- Holds a 160 g action camera on the roof of a quadcopter, softly enough to survive a crash.
- Datum: roof plate's top face, centre line, y forward.
- Four M3 screws into posts at (±12.5, 31) and (±12.5, 71.5); 8 long, and the roof plate takes 2 of that.
- Camera hinge: two lugs about 3 thick with just over 3 between them, on an M5 screw across the craft. The nut is 8 across flats and must not turn or drop out.
- The camera tilts up to 40°.
- Full thrust: 12.8 N at the hinge.
- A battery pad reaches forward to y 36.5 on the centre line.
- 1,000 a year, outdoors.

A camera lost in a crash costs more than the frame, so the mount is TPU. It is moulded, with a flat underside as the parting face.

The base is 2 thick, which leaves each screw 4 of thread in its post. Its rear edge is notched round the battery pad. A plinth carries three fingers: the middle one 3, gaps of 3.3 for the lugs, and outer fingers of 5.

The hinge sits only 10 above the roof, which keeps the lever short. The gaps are cut round below it for the lugs. A low sill at each end ties the fingers' feet and still lets the camera tilt.

One outer finger has a hexagonal pocket, 3.4 deep and 7.6 across flats, so the soft wall grips the 8 mm nut. One slide in the mould forms the pocket and the 5.2 bore.

CAD program (FreeCAD, mm):

```python
"""Camera mount."""

import math

import FreeCAD as App
import Part
from FreeCAD import Vector

M3_CLEAR = 3.2
NOSE_POST = (12.5, 71.5)
FRONT_POST = (12.5, 31)
DRAFT = 0.6
LEAD_IN = 0.4  # at the mouth of the nut's pocket
MOUNT_T, MOUNT_CHAMFER = 2, 0.5
MOUNT_OUTLINE = [(0, 62, 9), (7, 64, 5), (9, 75.2, 3.3), (16, 75.2, 3.5), (16, 27.5, 3.4), (9, 27.5, 3.3), (8.7, 35.3, 3.5), (0, 38.3, 10)]
FINGER_W, FINGER_GAP, OUTER_FINGER_W = 3, 3.3, 5  # at the hinge
HINGE_Y, HINGE_Z, HINGE_BORE, FINGER_R, GAP_R = 51, 10, 5.2, 6.7, 7.8
PLINTH_L, PLINTH_H, PLINTH_LEDGE, PLINTH_BLEND, FINGER_LEAN = 19.4, 5, 0.8, 2, 18
SILL_H = 1.3  # ties the fingers' feet at both ends; over it the camera tilts 40 degrees and more
M5_NUT_AF, M5_NUT_GRIP, M5_NUT_DEPTH = 8, 0.4, 3.4  # ISO 4032 M5; the pocket is this much under its flats and keeps it


def both(half):
    """The whole of an outline that is symmetric about x = 0."""
    return half + [(-x, y, radius) for x, y, radius in reversed(half) if x]


def pair(*points):
    """Each point and its mirror image across x = 0."""
    return [(side * x, y) for x, y in points for side in (1, -1)]


def outline(corners):
    """A face of straights and corner radii."""
    points = [Vector(x, y, 0) for x, y, radius in corners]
    arcs = []
    for i, point in enumerate(points):
        radius = corners[i][2]
        back = (points[i - 1] - point).normalize()
        ahead = (points[(i + 1) % len(points)] - point).normalize()
        half_angle = back.getAngle(ahead) / 2
        tangent = radius / math.tan(half_angle)
        middle = (back + ahead).normalize() * (radius / math.sin(half_angle) - radius)
        arcs.append((point + back * tangent, point + middle, point + ahead * tangent))
    edges = []
    for i, arc in enumerate(arcs):
        edges.append(Part.LineSegment(arcs[i - 1][2], arc[0]).toShape())
        edges.append(Part.Arc(*arc).toShape())
    return Part.Face(Part.Wire(edges))


def drafted_block(x, width, bottom, top, slope):
    """A long block along y, with this width at the hinge's height; its sides spread upwards by slope."""
    low = width / 2 + (bottom - HINGE_Z) * slope
    high = width / 2 + (top - HINGE_Z) * slope
    y = HINGE_Y - PLINTH_L
    corners = [Vector(x - low, y, bottom), Vector(x + low, y, bottom), Vector(x + high, y, top), Vector(x - high, y, top)]
    return Part.Face(Part.makePolygon(corners + corners[:1])).extrude(Vector(0, 2 * PLINTH_L, 0))


def hexagon(x, apothem):
    """A hexagon around the hinge's axis, with corners to the front and back."""
    radius = apothem / math.cos(math.radians(30))
    corners = [Vector(x, HINGE_Y + radius * math.cos(math.radians(60 * i)), HINGE_Z + radius * math.sin(math.radians(60 * i)))
               for i in range(6)]
    return Part.makePolygon(corners + corners[:1])


FINGERS_W = FINGER_W + 2 * (FINGER_GAP + OUTER_FINGER_W)


def hinge_pin():
    """The room of the M5 screw and its nut."""
    left, pocket = -FINGERS_W / 2, (M5_NUT_AF - M5_NUT_GRIP) / 2
    bore = Part.makeCylinder(HINGE_BORE / 2, FINGERS_W + PLINTH_LEDGE, Vector(left, HINGE_Y, HINGE_Z), Vector(1, 0, 0))
    nut = Part.Face(hexagon(left + M5_NUT_DEPTH, pocket)).extrude(Vector(-M5_NUT_DEPTH, 0, 0))
    lead_in = Part.makeLoft([hexagon(left + LEAD_IN, pocket), hexagon(left, pocket + LEAD_IN)], True, True)
    mouth = Part.Face(hexagon(left, pocket + LEAD_IN)).extrude(Vector(-PLINTH_LEDGE, 0, 0))
    return bore.multiFuse([nut, lead_in, mouth])


slope, height = math.tan(math.radians(DRAFT)), HINGE_Z + FINGER_R

mount = outline(both(MOUNT_OUTLINE)).extrude(Vector(0, 0, MOUNT_T))
mount = mount.makeChamfer(MOUNT_CHAMFER, [e for e in mount.Edges if e.CenterOfMass.z > MOUNT_T - 0.001])

plinth_w = FINGERS_W + 2 * PLINTH_LEDGE
plinth = Part.makeBox(plinth_w, PLINTH_L, PLINTH_H - MOUNT_T, Vector(-plinth_w / 2, HINGE_Y - PLINTH_L / 2, MOUNT_T))
mount = mount.fuse(plinth).removeSplitter()
plinth_foot = [e for e in mount.Edges
               if abs(e.CenterOfMass.z - MOUNT_T) < 0.001
               and abs(e.CenterOfMass.x) < plinth_w / 2 + 0.001
               and abs(e.CenterOfMass.y - HINGE_Y) < PLINTH_L / 2 + 0.001]
mount = mount.makeFillet(PLINTH_BLEND, plinth_foot)

# the three fingers, as one block
foot = [Vector(-FINGERS_W, HINGE_Y + side * PLINTH_L / 2, PLINTH_H) for side in (1, -1)]
lean = math.radians(FINGER_LEAN)
shoulder = [Vector(-FINGERS_W, HINGE_Y + side * FINGER_R * math.cos(lean), HINGE_Z + FINGER_R * math.sin(lean)) for side in (1, -1)]
side_view = Part.Wire([
    Part.LineSegment(shoulder[0], foot[0]).toShape(),
    Part.LineSegment(foot[0], foot[1]).toShape(),
    Part.LineSegment(foot[1], shoulder[1]).toShape(),
    Part.Arc(shoulder[1], Vector(-FINGERS_W, HINGE_Y, height), shoulder[0]).toShape(),
])
fingers = drafted_block(0, FINGERS_W, PLINTH_H, PLINTH_H + height, -slope)
fingers = fingers.common(Part.Face(side_view).extrude(Vector(2 * FINGERS_W, 0, 0)))
mount = mount.fuse(fingers).removeSplitter()

# the two gaps, round between the sills
gap_room = Part.makeCylinder(GAP_R, 2 * FINGERS_W, Vector(-FINGERS_W, HINGE_Y, HINGE_Z), Vector(1, 0, 0))
gap_room = gap_room.fuse(Part.makeBox(2 * FINGERS_W, PLINTH_L, height,
                                      Vector(-FINGERS_W, HINGE_Y - PLINTH_L / 2, PLINTH_H + SILL_H)))
for x, y in pair(((FINGER_W + FINGER_GAP) / 2, HINGE_Y)):
    mount = mount.cut(drafted_block(x, FINGER_GAP, 0, 2 * HINGE_Z, slope).common(gap_room))

mount = mount.cut(hinge_pin())
for x, y in pair(NOSE_POST, FRONT_POST):
    mount = mount.cut(Part.makeCylinder(M3_CLEAR / 2, 3 * MOUNT_T, Vector(x, y, -MOUNT_T)))

result = mount.removeSplitter()
Part.show(result)
```
